A crank shaft drives a winch drum through this small wheel, at 4:1. A pawl also drops into its teeth to hold the load.

Axial positions run inward from the nose of the right shaft bush:
- Drum gear: from 0.5 to 5.3 mm, with 0.5 mm of float either way. It has 40 teeth, module 3, 20°, shift +0.2 and 127 mm tip diameter, at 76.5 mm centres.
- Drum flange: 128 mm across, concentric with the gear. Its rim begins at 8.9 mm.
- Shaft: 14.29 mm, 16MnCr5. The wheel must be fixed to it for good, and its outer end takes the shaft's thrust on the bush.

Winding torque is 34 N m. The pawl pushes with about 2.1 kN when it holds. Sand and salt water get in; the teeth are greased. We need 50,000 a year.

A ratio of 4 against 40 teeth gives 10 teeth. A hob would undercut so few, so the profile is shifted by +0.3, which reduces that and thickens the roots. With a 36.8 mm tip diameter the contact ratio is still about 1.27, and the tips clear the gear's roots by 1.25 mm.

The teeth are 6.35 mm wide and start 0.4 mm from the bush. They end 2.1 mm short of the flange's rim. Past them, a 20 mm boss runs beside that rim with 2.5 mm to spare and gives the weld its place.

The blank is cold headed in 16MnCr5 and hobbed. It is welded to the shaft before both are case hardened and zinc plated, so the weld doesn't soften the teeth. A 2 mm fillet round the shaft carries 34 N m at about 76 MPa. Almost 5 mm of metal remains between bore and roots.

The part in CadQuery (millimetres):

```python
"""Pinion. z = 0 is the inner end of the teeth, 6.75 mm inward from the bush's nose; +z points outward, to the bush."""

from math import acos, cos, degrees, pi, radians, sin, tan
import cadquery as cq


def polar(r, angle):
    return (r * cos(radians(angle)), r * sin(radians(angle)))


MODULE = 3
PRESSURE_ANGLE = 20
PINION_TEETH = 10
PINION_SHIFT = 0.3
PINION_D = 36.8
PINION_T = 6.35
BOSS_D, BOSS_L, BOSS_R, PINION_BORE = 20, 3, 2, 14.4  # the boss and its weld bead are drawn as one


def teeth(count, tip_d, shift, backlash=0):
    """An involute wheel with round roots and a tooth on +x."""
    pitch_r, alpha = MODULE * count / 2, radians(PRESSURE_ANGLE)
    base_r, tip_r, root_r = pitch_r * cos(alpha), tip_d / 2, pitch_r - MODULE * (1.25 - shift)
    thick, foot_r = MODULE * (pi / 2 + 2 * shift * tan(alpha)) - backlash, max(base_r, root_r + 0.4 * MODULE)
    flank = []
    for k in range(5):
        r = foot_r + (tip_r - foot_r) * k / 4
        roll = acos(min(base_r / r, 1))
        flank.append((r, degrees(thick / (2 * pitch_r) + tan(alpha) - alpha - tan(roll) + roll)))
    step = 360 / count
    wheel = cq.Workplane("XY").moveTo(*polar(foot_r, -flank[0][1]))
    for a in [k * step for k in range(count)]:
        rise = [polar(r, a - half) for r, half in flank]
        fall = [polar(r, a + half) for r, half in reversed(flank)]
        wheel = (
            wheel.spline(rise[1:], includeCurrent=True)
            .lineTo(*fall[0])
            .spline(fall[1:], includeCurrent=True)
            .threePointArc(polar(root_r, a + step / 2), polar(foot_r, a + step - flank[0][1]))
        )
    return wheel.close()


boss = (
    cq.Workplane("XY", origin=(0, 0, -BOSS_L))
    .circle(BOSS_D / 2)
    .extrude(BOSS_L)
    .faces("<Z")
    .edges()
    .fillet(BOSS_R)
)

pinion = (
    teeth(PINION_TEETH, PINION_D, PINION_SHIFT)
    .extrude(PINION_T)
    .union(boss)
    .faces(">Z")
    .workplane(origin=(0, 0, 0))
    .hole(PINION_BORE)
)

result = pinion
```
